A cleaning robot's 200 g battery pack must not rattle in its well, and we need one piece between pack and roof to see to that. The pack lies on the ribs of a screwed door. Its top is formed by two parallel cells in a sleeve 68 mm long; their crests run along y at x = -11 and x = +7.4 mm from the pack's centre. Between the crests the sleeve lies 2 mm lower. The flat roof of the well is 1.1 mm above the crests and measures about 41.5 by 68.7 mm. The pack goes in from below and is changed now and then, so the piece should travel with it. It sees dry indoor air and the warmth of charging. Quantity: 100,000 a year.

The gap is only 1.1 mm and varies with the pack's sleeve, so the piece has to be soft. I use foam sheet 1.5 mm thick: closing the door squeezes it by 0.4 mm, about 27 %, which keeps the pack pressed on its ribs while leaving some thickness for a taller pack.

In plan it is 27 by 56 mm. It runs from x = -15 to x = +12, so it covers both crests with 4 mm or more beyond each, and the pack can't rock on a single cell. It ends 6 mm short of the sleeve at each end and stays well inside the roof.

A flat outline with 2 mm corners is cut from sheet on a steel-rule die. The round corners are less apt to lift when the pack slides in. It is stuck to the pack, so it comes out with it.

The model, in CadQuery:

```python
"""Battery pad."""

import cadquery as cq

result = (
    cq.Workplane("XY")
    .box(27, 56, 1.5, centered=(True, True, False))
    .edges("|Z")
    .fillet(2)
    .translate((-1.5, 0, 0))
)
```
